Lower housing of a 55 g indoor drone. It closes the hull and guides the battery.

Datum: the craft's centre on the floor; nose at -y, z up, mm.
- Upper housing: rim at z 22, up to 39.6 wide, from y -39.4 to 32. Its sensor snout, 10.4 wide, reaches y -43.3 and is open below at z 15.8. Six bosses, cored 1.1 for 1.4 mm screws, at (±5.75, -35.4), (±16.6, ±6.6). Those at (5.75, -35.4) and (-16.6, 6.6) end in locating collars, 2.25 across, that reach down to z 21.4.
- Battery: 26.2 wide, underside z 13.1, enters from the rear. Its nose, 16.4 wide, stops at y -27.5 under a 30 N push. A key tab under its tail, 3 wide, hangs down to z 11.5, with its front at y 30.35.
- Circuit board: underside z 10.9; nose tongue 12.6 wide.
- Sensor cover: 23.6 x 22, centred, face at z 5.8.
- Colour sensors at (0, ±18.4), their lamps at (0, ±14.7).
- Micro-B socket: mouth at x -18.5, y 0.
- Pairing switch at (15.4, -1.8): plunger tip z 9.0, travel 0.25, pressed from below.
- Four corner lights at (±8.1, ±20.2) must show outside.
- Stay above z 5.
- 50,000 a year.

This is a light tub with many openings and one flexing button, so I mould it in PP with 0.7 mm walls. Everything lies along one straight pull.

Six wells take the screw heads. Their floors are 1.4 mm thick, so a 5 mm screw has 3.6 mm left for the bosses. Two floors are recessed 0.65 mm from above for the collars, which leaves 0.75 mm under those screw heads. Four ramped rails carry the battery at z 13.05, and ribs beside them guide it.

The 30 N ends on two cross ribs, 0.6 mm thick, at the corners of the battery's nose. They start 6.7 mm from the centreline, just outside the board's tongue, and are braced to the front screw wells. Their give needs a test. The battery's key tab lands first, though: as drawn it is 0.04 mm from the tail wall, and the nose is 0.08 mm from the ribs. Two gussets back the wall there, and the test must load both places.

The pairing button is a tongue 5.5 mm long with a pip inside. It bends 0.4 mm: strain = 1.5 · 0.7 · 0.4 / 5.5² = 1.4 %, easy for PP. Its pad stands 0.3 mm proud of the belly, to be found by touch. Openings serve the cover, colour sensors and socket; notches at the corners take the light windows. A ledge at the nose covers the snout from below.

CAD program (FreeCAD, mm):

```python
"""Bottom shell."""

import math
import FreeCAD as App
import Part
from FreeCAD import Vector

CORNERS = {"front left": (1, -1), "front right": (-1, -1), "rear right": (-1, 1), "rear left": (1, 1)}
RIM_Z = 22
NOSE_Y = -39.4
RIM = [(9.9, -50, 1.5), (9.9, -24, 8), (18.9, -14, 4), (20.3, 0, 100), (18.9, 14, 4), (9.9, 24, 8), (9.9, 50, 1.5)]
SNOUT_W = 10.4
SNOUT_Y = -43.3
SNOUT_Z0 = 15.8
SNOUT_SLOT_X, SNOUT_SLOT_Y, SNOUT_SLOT = 1.9, -41.3, (1, 1.8)
BUTTON_SLOT = 0.95
PIP_D = 1.5
PIP_GAP = 0.15
CLEAR_D = 1.6
COLLAR_H = 0.6
COLLAR_HOLE = 2.4
MAIN_Z = 10.9
SHELL_SCREWS = [(sx * x, y) for x, y in ((5.75, -35.4), (16.6, -6.6), (16.6, 6.6)) for sx in (1, -1)]
SHELL_COLLARS = SHELL_SCREWS[::5]
PAIR_X = 15.4
SWITCH = (3, 4, 1.4)
PLUNGER_H = 0.5
SHELL_WALL, FLOOR_Z, BELLY_Z = 0.7, 6.9, 5.8
SHELL_RIM = [(9.9, NOSE_Y, 3), *RIM[1:-1], (8.7, 30.7, 2.5)]
SHELL_FLOOR = [(6.4, -27, 1.5), (6.4, -23, 4), (16.4, -13.1, 3), (17.7, 0, 90), (16.4, 13.1, 3), (6.4, 23.8, 8), (5.6, 28.2, 1.5)]
BILGE = [(RIM_Z, 0, NOSE_Y), (14, 0.12, -39.1), (8.2, 0.17, -31.5), (7.2, 0.32, -27.9), (FLOOR_Z, 1, -27)]
CHIN_Y = -36.8
KEEL_W, KEEL_Y, KEEL_Z = 6.4, -34.5, 10.3
BELLY = [(3.3, -27.2, 0.6), (3.3, -21.6, 3), (13.2, -12.6, 2.5), (13.2, 12.6, 2.5), (3.3, 22, 3), (3.3, 26.4, 1.2)]
WELL_D, WELL_TOP_D, WELL_FLOOR = 3.25, 2.85, 1.4
COLOUR_WINDOW, COLOUR_WINDOW_Y = (4.7, 7.2), 16.3
LIGHT_X, LIGHT_Y, LIGHT_Z = 10.2, 16.6, 11.6
LIGHT_STUD, LIGHT_STUD_D = (11.6, 18), 1.2
STAKE_PLAY = 0.12
USB_PORT_X, USB_PORT_W = -17.2, 8.2
PAIR_Y, PAIR_R, PAIR_ROOT = -1.8, 1.2, 3.7
PAIR_PAD_Z = BELLY_Z - 0.3
LEDGE_X, LEDGE_RAMP, GUIDE_Z, GUIDE_FLARE, SILL_Y, SILL_LEAD_IN = 12.25, (1.8, 0.8), 18, (2, 0.9), 29.9, 0.3
STOP_GUSSET_X, STOP_GUSSET_Y, STOP_GUSSET_Z = 1.2, (24.8, 29.4), 12.9
NOSE_STOP_X, NOSE_STOP_T, NOSE_STOP_PLAY = 6.7, 0.6, 0.05  # two stops for the battery's nose, beside the main board's tongue
COVER = (23.6, 22)
COVER_PLAY = 0.2
PACK_Z0 = 13.1
PACK_X = 13.1
PACK_PLAY = 0.2
BAY_X = PACK_X + PACK_PLAY
BAY_Z = PACK_Z0 - 0.05
PACK_NOSE_Y = -27.5


def both_sides(half):
    """A whole plan from its left half."""
    return [*half, *((-x, y, r) for x, y, r in reversed(half) if x)]


def corners(plan):
    """Each corner with the directions of the sides that meet in it, and its turn."""
    for k, (x, y, r) in enumerate(plan):
        here = Vector(x, y, 0)
        come = (here - Vector(*plan[k - 1][:2])).normalize()
        go = (Vector(*plan[(k + 1) % len(plan)][:2]) - here).normalize()
        yield here, r, come, go, math.atan2(come.cross(go).z, come.dot(go))


def inset(plan, by):
    """The plan with every side moved inward."""
    out = []
    for here, r, come, go, turn in corners(plan):
        point = here + Vector(0, 0, 1).cross(come + go).normalize() * (by / math.cos(turn / 2))
        out.append((point.x, point.y, r and max(r - by * math.copysign(1, turn), 0.3)))
    return out


def outline(plan, z=0):
    """The closed outline of a plan, with its corners rounded."""
    arcs, up = [], Vector(0, 0, z)
    for here, r, come, go, turn in corners(plan):
        run, sag = r * math.tan(abs(turn) / 2), r / math.cos(turn / 2) - r
        arcs.append((here + up - come * run, here + up + (go - come).normalize() * sag, here + up + go * run))
    edges = []
    for arc, following in zip(arcs, arcs[1:] + arcs[:1]):
        if (arc[0] - arc[2]).Length > 1e-6:
            edges.append(Part.Arc(*arc).toShape())
        edges.append(Part.LineSegment(arc[2], following[0]).toShape())
    return Part.Wire(edges)


def rectangle(w, l, r=0, x=0, y=0):
    return [(x + sx * w / 2, y + sy * l / 2, r) for sx, sy in ((1, -1), (1, 1), (-1, 1), (-1, -1))]


def prism(plan, z0, z1, draft=0):
    """A plan drawn from z0 to z1, narrowing by the draft angle."""
    if not draft:
        return Part.Face(outline(plan, z0)).extrude(Vector(0, 0, z1 - z0))
    top = inset(plan, abs(z1 - z0) * math.tan(math.radians(draft)))
    return Part.makeLoft([outline(plan, z0), outline(top, z1)], True, True)


def block(x0, x1, y0, y1, z0, z1):
    return Part.makeBox(abs(x1 - x0), abs(y1 - y0), abs(z1 - z0), Vector(min(x0, x1), min(y0, y1), min(z0, z1)))


def post(x, y, z0, z1, d0, d1=None):
    """A round post or bore, d0 across at z0 and d1 at z1."""
    base, way = Vector(x, y, z0), Vector(0, 0, math.copysign(1, z1 - z0))
    if d1:
        return Part.makeCone(d0 / 2, d1 / 2, abs(z1 - z0), base, way)
    return Part.makeCylinder(d0 / 2, abs(z1 - z0), base, way)


def slab(points, x0, x1):
    """A polygon of (y, z), drawn from x0 to x1."""
    wire = Part.makePolygon([Vector(x0, y, z) for y, z in [*points, points[0]]])
    return Part.Face(wire).extrude(Vector(x1 - x0, 0, 0))


def bezier_face(rows):
    """A Bezier surface from rows of (pole, weight)."""
    surface = Part.BezierSurface()
    surface.increase(len(rows) - 1, len(rows[0]) - 1)
    for u, row in enumerate(rows, 1):
        for v, (pole, weight) in enumerate(row, 1):
            surface.setPole(u, v, pole, weight)
    return surface.toShape()


def tub(rim, base, profile, depth):
    """A tub blended from the plan of its rim to that of its base; with a depth, the surface that far under its skin, run out past the rim."""
    way, span, plans = math.copysign(1, profile[-1][0] - profile[0][0]), rim[3][0] - base[3][0], []
    for k, (z, share, nose) in enumerate(profile):
        legs = [(p, q) for p, q in zip(profile, profile[1:])][max(k - 1, 0):k + 1]
        leans = [math.atan2(span * (q[1] - p[1]), abs(q[0] - p[0])) for p, q in legs]
        lean, far = sum(leans) / len(leans), depth / math.cos((leans[-1] - leans[0]) / 2)
        sink = 0.5 * bool(depth) if k == 0 else far * math.sin(lean) if k < len(profile) - 1 else depth
        plan = inset(both_sides([tuple(a + (b - a) * share for a, b in zip(p, q)) for p, q in zip(rim, base)]), far * math.cos(lean))
        rake = min((legs[-1][1][2] - legs[0][0][2]) / abs(legs[-1][1][0] - legs[0][0][0]), 2) * (k > 0)
        for end in (0, -1):
            plan[end] = (plan[end][0], nose + depth * math.hypot(1, rake) - sink * rake, plan[end][2])
        plans.append((plan, z - way * sink))
    rows = []
    for plan, z in plans:
        row, up = [], Vector(0, 0, z)
        for here, r, come, go, turn in corners(plan):
            run = r * math.tan(abs(turn) / 2)
            row.append([(here + up - come * run, 1), (here + up, math.cos(turn / 2)), (here + up + go * run, 1)])
        rows.append(row)
    faces = [Part.Face(outline(*plans[0])), Part.Face(outline(*plans[-1]))]
    for k in range(len(rows[0])):
        faces.append(bezier_face([row[k] for row in rows]))
        faces.append(bezier_face([[row[k - 1][2], row[k][0]] for row in rows]))
    return Part.Solid(Part.Shell(faces))


def u_slot(x, y, r, root_y, z0, z1):
    """The slot that frees a button's tongue."""
    outer, middle = r + BUTTON_SLOT, r + BUTTON_SLOT / 2
    end_y = root_y + BUTTON_SLOT / 2

    def at(u, v):
        return Vector(x + u, v, z0)

    wire = Part.Wire([
        Part.LineSegment(at(outer, root_y), at(outer, y)).toShape(),
        Part.Arc(at(outer, y), at(0, y - outer), at(-outer, y)).toShape(),
        Part.LineSegment(at(-outer, y), at(-outer, root_y)).toShape(),
        Part.Arc(at(-outer, root_y), at(-middle, end_y), at(-r, root_y)).toShape(),
        Part.LineSegment(at(-r, root_y), at(-r, y)).toShape(),
        Part.Arc(at(-r, y), at(0, y - r), at(r, y)).toShape(),
        Part.LineSegment(at(r, y), at(r, root_y)).toShape(),
        Part.Arc(at(r, root_y), at(middle, end_y), at(outer, root_y)).toShape(),
    ])
    return Part.Face(wire).extrude(Vector(0, 0, z1 - z0))


def blade(points, w, draft=0.6):
    """A profile of (y, z), w wide at its lowest point; a positive draft widens it upward, a negative one narrows it."""
    low = min(z for _, z in points)
    half = lambda z: w / 2 + (z - low) * math.tan(math.radians(draft))
    return Part.makeLoft([Part.makePolygon([Vector(side * half(z), y, z) for y, z in [*points, points[0]]]) for side in (1, -1)], True, True)


def bilge(depth=0):
    return tub(SHELL_RIM, SHELL_FLOOR, BILGE, depth)


def belly(depth=0):
    """The raised pad under the sensors and the keel that runs from it up the nose, or the surface that far under their skin."""
    start, half = BELLY[0][1], KEEL_W / 2 - 0.3 - depth
    keel = [(start + 1.5, BELLY_Z + depth), (start + 0.3 * depth, BELLY_Z + depth), (KEEL_Y + depth, KEEL_Z + 0.55 * depth), (KEEL_Y + depth, KEEL_Z + 1.7 + 0.5 * depth),
            (start, FLOOR_Z + 0.45 + 1.2 * depth), (start + 1.5, FLOOR_Z + 0.2 + depth)]
    pad = prism(inset(both_sides(BELLY), depth), FLOOR_Z + 0.2 + depth, BELLY_Z + depth, 10)
    return pad.fuse(slab(keel, -half, half)).removeSplitter()


def light_pocket(sx, sy):
    """The notch for a navigation light's window, in a lower corner of the shell."""
    return prism(rectangle(10, 10, 0, sx * (LIGHT_X + 5), sy * (LIGHT_Y + 5)), LIGHT_Z, BELLY_Z + 0.5, -1)


def usb_port():
    return prism(rectangle(6, USB_PORT_W - 0.2, 0.5, USB_PORT_X - 3), MAIN_Z + 0.1, BELLY_Z, -1)


def screw_well(x, y, depth=0):
    """The counterbore of a shell screw, or the surface that far round it."""
    return post(x, y, BELLY_Z + 0.5, RIM_Z - WELL_FLOOR + min(2 * depth, WELL_FLOOR), WELL_D + 2 * depth, WELL_TOP_D + 2 * depth)


def battery_bay():
    """The mouth for the battery, with a lead-in on its sill."""
    return slab([(14, BAY_Z), (SILL_Y, BAY_Z), (SILL_Y + 3 * SILL_LEAD_IN, BAY_Z - 2 * SILL_LEAD_IN), (40, BAY_Z), (40, 30), (14, 30)], -BAY_X, BAY_X)


def chin():
    """The ledge that shuts the snout from below."""
    return prism(rectangle(SNOUT_W, CHIN_Y - SNOUT_Y, 0.6, 0, (CHIN_Y + SNOUT_Y) / 2), SNOUT_Z0 - 0.1, SNOUT_Z0 - 0.9, 2)


part = bilge().fuse(belly())
part = part.cut(bilge(SHELL_WALL))
part = part.cut(belly(SHELL_WALL))
inside = [screw_well(x, y, 0.75) for x, y in SHELL_SCREWS]
inside += [prism(rectangle(3, 2.4, 0, x + math.copysign(2.5, x), y), BELLY_Z, RIM_Z, 0.7) for x, y in SHELL_SCREWS]
# ramped rails that carry the battery at the sill's height, ribs that guide it (the rear pair flared), and a roof over each light window
for x, y in SHELL_SCREWS[2:]:
    side, (run, drop), (lead, flare) = math.copysign(1, x), LEDGE_RAMP, GUIDE_FLARE
    inside.append(prism(rectangle(2.6, SHELL_WALL, 0, side * (LEDGE_X + 1.6), y), BAY_Z - 0.1, BELLY_Z, -0.7))
    rail = [(-1.2, BELLY_Z), (run + 0.5, BELLY_Z), (run + 0.4, BAY_Z - drop), (0.4, BAY_Z), (-1.1, BAY_Z)]
    inside.append(blade(rail, SHELL_WALL + 0.15, -0.6).translated(Vector(side * (LEDGE_X + SHELL_WALL / 2), y, 0)))
    guide = [(BAY_X, -0.3), (BAY_X + 2, -0.3), *([(BAY_X + 2, lead - 0.5), (BAY_X + flare, lead)] if y > 0 else [(BAY_X + 2, 0.3)]), (BAY_X, 0.3)]
    inside.append(prism([(side * u, y + v, 0) for u, v in guide][::int(side)], GUIDE_Z, BELLY_Z, -0.55))
inside += [block(sx * LIGHT_X, sx * 20, sy * LIGHT_Y, sy * 26, LIGHT_Z, LIGHT_Z + SHELL_WALL) for sx, sy in CORNERS.values()]
gusset = slab([(STOP_GUSSET_Y[0], FLOOR_Z), (32, FLOOR_Z), (32, STOP_GUSSET_Z), (STOP_GUSSET_Y[1], STOP_GUSSET_Z)], -5, 5)
inside += [gusset.common(prism(rectangle(0.55, 10, 0, side * STOP_GUSSET_X, 28), STOP_GUSSET_Z, FLOOR_Z, -0.7)) for side in (1, -1)]
# the thumb's push ends on a stop at each corner of the battery's nose: a cross rib off the side wall, braced to the front screw's well
face, well, wall = PACK_NOSE_Y - NOSE_STOP_PLAY, SHELL_SCREWS[0][1], SHELL_RIM[0][0]
stop = [(NOSE_STOP_X, well), (NOSE_STOP_X + NOSE_STOP_T, well), (NOSE_STOP_X + NOSE_STOP_T, face - NOSE_STOP_T), (wall, face - NOSE_STOP_T), (wall, face), (NOSE_STOP_X, face)]
inside += [prism([(side * x, y, 0) for x, y in stop][::side], GUIDE_Z, BELLY_Z, -0.55) for side in (1, -1)]
room = bilge(SHELL_WALL / 2).fuse(belly(SHELL_WALL / 2))
for feature in inside:
    part = part.fuse(feature.common(room))
part = part.cut([screw_well(x, y) for x, y in SHELL_SCREWS])
part = part.cut([post(x, y, RIM_Z - 2, RIM_Z + 1, CLEAR_D) for x, y in SHELL_SCREWS])
part = part.cut([post(x, y, RIM_Z - COLLAR_H - 0.05, RIM_Z, COLLAR_HOLE, COLLAR_HOLE + 0.05) for x, y in SHELL_COLLARS])
part = part.cut(battery_bay())
# the nose is notched for the snout, and carries the chin under it
part = part.cut(block(-SNOUT_W / 2 - 0.25, SNOUT_W / 2 + 0.25, SNOUT_Y, NOSE_Y + 1.5, SNOUT_Z0 - 0.1, RIM_Z + 1))
part = part.fuse(chin())
part = part.fuse(block(-SNOUT_W / 2, SNOUT_W / 2, NOSE_Y + 1.5, NOSE_Y + 2.2, SNOUT_Z0 - 0.5, SNOUT_Z0 + 1.2))
part = part.cut([prism(rectangle(*SNOUT_SLOT, 0.4, side * SNOUT_SLOT_X, SNOUT_SLOT_Y), SNOUT_Z0 - 2, SNOUT_Z0) for side in (1, -1)])
# openings for the sensor cover, the colour sensors, the service port and the lights
part = part.cut(prism(rectangle(COVER[0] + 2 * COVER_PLAY, COVER[1] + 2 * COVER_PLAY, 1.2), 5, 8))
part = part.cut([prism(rectangle(*COLOUR_WINDOW, 0.6, 0, side * COLOUR_WINDOW_Y), 5, 8) for side in (1, -1)])
part = part.cut(usb_port())
part = part.cut([light_pocket(sx, sy) for sx, sy in CORNERS.values()])
part = part.cut([post(sx * LIGHT_STUD[0], sy * LIGHT_STUD[1], LIGHT_Z, BAY_Z, LIGHT_STUD_D + STAKE_PLAY) for sx, sy in CORNERS.values()])
# pairing button: a long tongue with a pip inside, and a pad outside that stands proud of the belly
part = part.cut(u_slot(PAIR_X, PAIR_Y, PAIR_R, PAIR_ROOT, 5, 9))
part = part.fuse(post(PAIR_X, PAIR_Y, FLOOR_Z + 0.3, MAIN_Z - SWITCH[2] - PLUNGER_H - PIP_GAP, PIP_D, PIP_D - 0.2))
part = part.fuse(post(PAIR_X, PAIR_Y, FLOOR_Z + 0.4, PAIR_PAD_Z, 2 * PAIR_R - 0.15, 2 * PAIR_R - 0.5))

result = part.removeSplitter()
Part.show(result)
```
